- A plate on an air slide. Its front end pushes parts, and it carries an upright strip 6 mm thick back and forth between two faces at least 18 mm high, open to one side.
- Datum: the rear edge, which stands on a steel flange, at the height of the slide's axis. The pushing end is 27 mm ahead.
- On the flange: a 3 mm dowel at the datum, standing out 4 mm; two M4 screws 7.5 mm above and below it, reaching in 5.3 mm; and a ledge 21 mm long and 1.5 mm high, 3.53 mm to one side of the dowel's centre.
- Room: 28 mm below and 24 mm above the axis; 11 mm from the dowel's centre on the strip's side.
- Load: 113 N on the front end, in line with the dowel. Steady rubbing by parts.
- 1,500 a year.

Rubbing parts wear the faces, so I use O1 tool steel, milled and tapped while soft. Then pad and rib are hardened, and their outer faces ground.

The plate is 7 mm thick with the dowel in its middle, so its plain side lies 0.03 mm from the ledge. The dowel places the plate and the ledge keeps it upright. On the other side a rib 6.5 mm wide and a pad 14 mm wide rise to 13.5 mm. Between them is a channel of 6.5 mm, which gives the strip 0.5 mm of play. The two walls face each other over 21.9 mm of height.

A slot, 5 mm wide and 30.8 mm long, goes through the channel's floor. The M4 threads run out into it, so they are tapped right through over 7.25 mm. The steel in front of the slot is 14.75 mm deep. As a beam over the slot it sees about 3 MPa under 113 N. Above pad and rib the plate is thinned to 6 mm.

The part in FreeCAD (millimetres):

```python
"""Tool plate. x = 0 is the edge on the flange, and the pushing end is at x = -27.
y points up from the height of the slide's axis; z = 0 is the plain face, beside the ledge."""

import math
import FreeCAD as App
import Part
from FreeCAD import Vector

AXIS_Z = 25
EDGE = 0.2
POINT = math.tan(math.radians(31))  # height of a 118 degree drill point over its radius
LEAD = 0.3
TAP_LEAD = 0.1  # countersink beyond a thread's major diameter
DOWEL_SLIP_D, DOWEL_SLIP_DEPTH = 3.02, 4.5  # reamed, a slip fit on the 3 mm dowel
DOWEL_DRILL_D, DOWEL_DRILL_EXTRA = 2.8, 1  # under a blind dowel hole
PLATE_M = 4
PLATE_Y = -14  # the plate's place across the slide, from the slide's axis; it doesn't affect the shape
PLATE_SCREW_PITCH = 15
PLATE_DOWEL = (PLATE_Y, 0)
PLATE_SCREWS = [(PLATE_Y, PLATE_SCREW_PITCH / 2), (PLATE_Y, -PLATE_SCREW_PITCH / 2)]
PLATE_L = 27
PLATE_T = 7
PLATE_TOP, PLATE_BOTTOM = 20.7, -AXIS_Z
TONGUE_T = 6  # the thinner strip along the top
JAW_T = 13.5  # over pad and rib
JAW_TOP = 14.9
RIB_W, RIB_BOTTOM = 6.5, -12.8
PAD_W, PAD_BOTTOM = 14, -7
CHANNEL_W = PLATE_L - RIB_W - PAD_W
CHANNEL_X = -RIB_W - CHANNEL_W / 2
WINDOW_W, WINDOW_TOP, WINDOW_BOTTOM = 5, 13.6, -17.2
PLATE_BEVEL = 3.5
PLATE_CORNER = 2
PLATE_EDGE = 0.4
ROOT_R = 0.5
INWARD = Vector(-1, 0, 0)  # the holes' direction, from the edge on the flange


def lead_in(p, d, size=LEAD):
    return Part.makeCone(d / 2 + size, d / 2, size, p, INWARD)


def blind_hole(p, d, depth):
    return [
        Part.makeCylinder(d / 2, depth, p, INWARD),
        Part.makeCone(d / 2, 0, d / 2 * POINT, p + INWARD * depth, INWARD),
    ]


def tapped_hole(p, m, thread):
    return [Part.makeCylinder(m / 2, thread, p, INWARD), lead_in(p, m, TAP_LEAD)]


def dowel_hole(p, d, depth):
    return blind_hole(p, DOWEL_DRILL_D, depth + DOWEL_DRILL_EXTRA) + [
        Part.makeCylinder(d / 2, depth, p, INWARD),
        lead_in(p, d),
    ]


def plate_outline():
    return [(0, PLATE_TOP), (0, PLATE_BOTTOM), (PLATE_CORNER - PLATE_L, PLATE_BOTTOM), (-PLATE_L, PLATE_BOTTOM + PLATE_BEVEL), (-PLATE_L, PLATE_TOP)]


def prism(points, direction):
    return Part.Face(Part.makePolygon(points + points[:1])).extrude(direction)


def edges_at(shape, z):
    return [e for e in shape.Edges if abs(e.CenterOfMass.z - z) < 1e-4]


def step_cutter(x0, x1, y0, y1, floor):
    """The room over a milled step, with the cutter's radius at its roots."""
    room = Part.makeBox(x1 - x0, y1 - y0, JAW_T, Vector(x0, y0, floor))
    return room.makeFillet(ROOT_R, edges_at(room, floor))


tip, rear, top, bottom = -PLATE_L - 2, 2, PLATE_TOP + 2, PLATE_BOTTOM - 2
plate = prism([Vector(x, y, 0) for x, y in plate_outline()], Vector(0, 0, JAW_T))
for cutter in (
    step_cutter(tip, rear, JAW_TOP, top, TONGUE_T),
    step_cutter(-RIB_W - CHANNEL_W, -RIB_W, bottom, top, PLATE_T),
    step_cutter(tip, CHANNEL_X, bottom, PAD_BOTTOM, PLATE_T),
    step_cutter(tip, rear, bottom, RIB_BOTTOM, PLATE_T),
):
    plate = plate.cut(cutter).removeSplitter()
plate = plate.makeChamfer(PLATE_EDGE, edges_at(plate, JAW_T))
plate = plate.makeChamfer(EDGE, edges_at(plate, 0))

bevel = prism(
    [
        Vector(0, PLATE_BOTTOM, PLATE_T - PLATE_BEVEL),
        Vector(0, PLATE_BOTTOM + PLATE_BEVEL, PLATE_T),
        Vector(0, PLATE_BOTTOM, PLATE_T),
    ],
    Vector(-PLATE_L, 0, 0),
)
plate = plate.cut(bevel)

left, right = CHANNEL_X - WINDOW_W / 2, CHANNEL_X + WINDOW_W / 2
low, high = WINDOW_BOTTOM + WINDOW_W / 2, WINDOW_TOP - WINDOW_W / 2
window = Part.Wire([
    Part.LineSegment(Vector(right, low, 0), Vector(right, high, 0)).toShape(),
    Part.Arc(Vector(right, high, 0), Vector(CHANNEL_X, WINDOW_TOP, 0), Vector(left, high, 0)).toShape(),
    Part.LineSegment(Vector(left, high, 0), Vector(left, low, 0)).toShape(),
    Part.Arc(Vector(left, low, 0), Vector(CHANNEL_X, WINDOW_BOTTOM, 0), Vector(right, low, 0)).toShape(),
])
plate = plate.cut(Part.Face(window).extrude(Vector(0, 0, PLATE_T)))

holes = []
for _, y in PLATE_SCREWS:
    holes += tapped_hole(Vector(0, y, PLATE_T / 2), PLATE_M, -CHANNEL_X)
holes += dowel_hole(Vector(0, PLATE_DOWEL[1], PLATE_T / 2), DOWEL_SLIP_D, DOWEL_SLIP_DEPTH)
for hole in holes:
    plate = plate.cut(hole)

result = plate.removeSplitter()
Part.show(result)
```
